- Floor of a quadcopter's centre frame; 100 a year, outdoors.
- Datum: frame centre, x right, nose at −y; mm.
- Four arm roots on top, shoulders at (±67.9, ±129.4), pointing out 35.5° from x. Behind each shoulder: M4 at 9 and 22, ±11 across; 3 mm dowels at 15.5, ±14.5 across.
- Each arm lifts 80 N, 516 beyond its shoulder. A second plate 42 above shares the moment.
- Under each root, on the same M4 screws, a stop for the folding arm: a dropped arm strikes it with 76 N m.
- M3 posts: (±13, ±141), (±83, ±13), (0, ±133.5), (±75.5, 0).
- Wall panels, 2 thick, with tabs: 12 wide at (±32, ±145) and (±87, ±62); 6 wide, square to the arms, at (±80, ±104.6).
- Power board above: M3 on 100 x 120; needs air from below.
- Battery bay below: M4 at (±82, ±40), (±82, ±90).
- Cable grommet, 44 x 16, at (0, 120).
- Two battery latch prongs, 6 x 16.5, catch at (±21, −192).

The arms set the thickness. About the middle of a root's screws, 80 N x 531 mm is 42.5 N m. Two 2.5 mm plates, 44.5 mm apart at their middles, each take 955 N, shared by four M4 screws: 24 MPa of bearing pressure. A dropped arm's 76 N m makes that 1708 N a plate and 43 MPa. Phenolic laminate carries that, and costs less than carbon.

The outline is routed in one piece, 180 mm wide and 360 long. Its corners are cut square to the arms, 1 mm behind the shoulders. A tongue runs forward to y = −212 so that the latch has an edge to catch.

The dowel holes are reamed, since 0.1 mm of error over their 29 mm spacing moves an arm's tip 1.8 mm. Screw holes are plain clearance. The tab slots have round ends, as a router leaves them, and are 2.4 mm longer than the tabs.

Four 34 x 44 mm windows under the board let air in and leave a cross of 10 mm ribs. The latch windows give the prongs 0.8 mm at each end.

The part in CadQuery (millimetres):

```python
"""Lower plate."""

import cadquery as cq

MOTOR_X, MOTOR_Y = 488, 429
ARM_ANGLE, ARM_L = 35.5, 516             # from the cross axis; root shoulder to rotor axis
HALF_W, HALF_L, CORNER_BACK = 90, 148, 1  # the plates end CORNER_BACK behind each root's shoulder
PLATE_T = 2.5
PANEL_T = 2
PANEL_X, PANEL_Y = 86, 144               # inner faces of the panels
CORNER_PANEL_AT = (-4.5, 27.2)
CORNER_TAB_W = 6
TAB_W, END_TAB_X, SIDE_TAB_Y, TAB_PLAY = 12, 32, 62, 0.2
POST_T = 6
POST_PITCH = 26
SPACER_X = 75.5
SPACER_Y = 133.5
TONGUE_W, TONGUE_NECK, TONGUE_Y = 136, 96, -212  # the lower plate runs out over the battery's latch
CABLE_SLOT = (44, 16)
REAR_WAY_Y = 120
BOARD_HOLES = (100, 120)
ROOT_SCREWS = [(x, y) for x in (-9, -22) for y in (-11, 11)]
DOWEL_D = 3
ROOT_DOWELS = [(-15.5, -14.5), (-15.5, 14.5)]
BAY_X = 87
CLEAT = 10
CLEAT_Y = 65
CLEAT_UP = 25
NOSE_Y = -190
BOLT_W = 48
BOLT_PLAY = 0.3
PRONG_W = 6
PRONG_T = 10
CATCH_PLAY = 0.8
TOE_L = 6.5
BOLT_Y = NOSE_Y - BOLT_PLAY              # the bolt's back face
CLEAR = {2: 2.4, 2.2: 2.6, 2.5: 2.9, 2.9: 3.3, 3: 3.4, 4: 4.5, 5: 5.5, 6: 6.6}
SIDES = (-1, 1)


def grid(width, length):
    return [(i * width / 2, j * length / 2) for i in SIDES for j in SIDES]


def on_arm(arm, x, y):
    return arm * cq.Location((x, y, 0))


def window(points, width, length, radius):
    """Cutters for openings with rounded corners."""
    return (
        cq.Workplane("XY")
        .pushPoints(points)
        .rect(width, length)
        .extrude(PLATE_T)
        .edges("|Z")
        .fillet(radius)
    )


CORNERS = [(-1, -1), (1, -1), (1, 1), (-1, 1)]
ARMS = [
    cq.Location((i * MOTOR_X, j * MOTOR_Y, 0), (0, 0, 1), 90 * (1 - i) + i * j * ARM_ANGLE)
    * cq.Location((-ARM_L, 0, 0))
    for i, j in CORNERS
]
SPACERS = [(0, -SPACER_Y), (SPACER_X, 0), (0, SPACER_Y), (-SPACER_X, 0)]
POST_SCREWS = grid(POST_PITCH, 2 * PANEL_Y - POST_T) + grid(2 * PANEL_X - POST_T, POST_PITCH)
CLEATS = grid(2 * BAY_X - CLEAT, 2 * CLEAT_Y)
CORNER_PANELS = [
    on_arm(arm, CORNER_PANEL_AT[0], -i * j * CORNER_PANEL_AT[1]) for arm, (i, j) in zip(ARMS, CORNERS)
]

# The eight-sided outline that both centre plates share
plate = (
    cq.Workplane("XY")
    .rect(2 * HALF_W, 2 * HALF_L)
    .extrude(PLATE_T)
    .pushPoints([on_arm(arm, HALF_W / 2 - CORNER_BACK, 0) for arm in ARMS])
    .rect(HALF_W, 2 * HALF_W)
    .cutBlind(PLATE_T)
)

right = [
    (TONGUE_NECK / 2, 10 - HALF_L),
    (TONGUE_NECK / 2, -HALF_L - 7),
    (TONGUE_W / 2, -HALF_L - 22),
    (TONGUE_W / 2, TONGUE_Y),
]
tongue = (
    cq.Workplane("XY")
    .polyline(right + [(-x, y) for x, y in right[::-1]])
    .close()
    .extrude(PLATE_T)
    .edges("|Z")
    .fillet(6)
)
plate = (
    plate.union(tongue)
    .edges("|Z")
    .filter(lambda e: abs(abs(e.Center().x) - TONGUE_NECK / 2) + abs(e.Center().y + HALF_L) < 0.01)
    .fillet(1.6)
)

# What both centre plates have: holes for roots, posts and spacers, and slots for the panels' tabs
slot = (TAB_W + PANEL_T + 2 * TAB_PLAY, PANEL_T + TAB_PLAY)
plate = (
    plate.pushPoints([on_arm(arm, x, y) for arm in ARMS for x, y in ROOT_SCREWS])
    .circle(CLEAR[4] / 2)
    .cutBlind(PLATE_T)
    .pushPoints(POST_SCREWS + SPACERS)
    .circle(CLEAR[3] / 2)
    .cutBlind(PLATE_T)
    .pushPoints(grid(2 * END_TAB_X, 2 * PANEL_Y + PANEL_T))
    .slot2D(*slot)
    .cutBlind(PLATE_T)
    .pushPoints(grid(2 * PANEL_X + PANEL_T, 2 * SIDE_TAB_Y))
    .slot2D(*slot, 90)
    .cutBlind(PLATE_T)
    .pushPoints(CORNER_PANELS)
    .slot2D(slot[0] - TAB_W + CORNER_TAB_W, slot[1], 90)
    .cutBlind(PLATE_T)
)

plate = (
    plate.pushPoints([(x, y + j * CLEAT_UP) for x, y in CLEATS for j in SIDES])
    .circle(CLEAR[4] / 2)
    .cutBlind(PLATE_T)
    .pushPoints(grid(*BOARD_HOLES))
    .circle(CLEAR[3] / 2)
    .cutBlind(PLATE_T)
    .cut(window(grid(44, 54), 34, 44, 8))  # air for the power board
    .pushPoints([(0, REAR_WAY_Y)])
    .slot2D(*CABLE_SLOT)
    .cutBlind(PLATE_T)
    .cut(
        window(
            [(i * (BOLT_W - PRONG_W) / 2, BOLT_Y + (TOE_L - PRONG_T) / 2) for i in SIDES],
            PRONG_W + 4,
            PRONG_T + TOE_L + 2 * CATCH_PLAY,
            1.5,
        )
    )
    .cut(window([(x, -172) for x in (-40, 0, 40)], 30, 14, 5))
    .pushPoints([on_arm(arm, x, y) for arm in ARMS for x, y in ROOT_DOWELS])
    .circle(DOWEL_D / 2)
    .cutBlind(PLATE_T)
)

result = plate
```
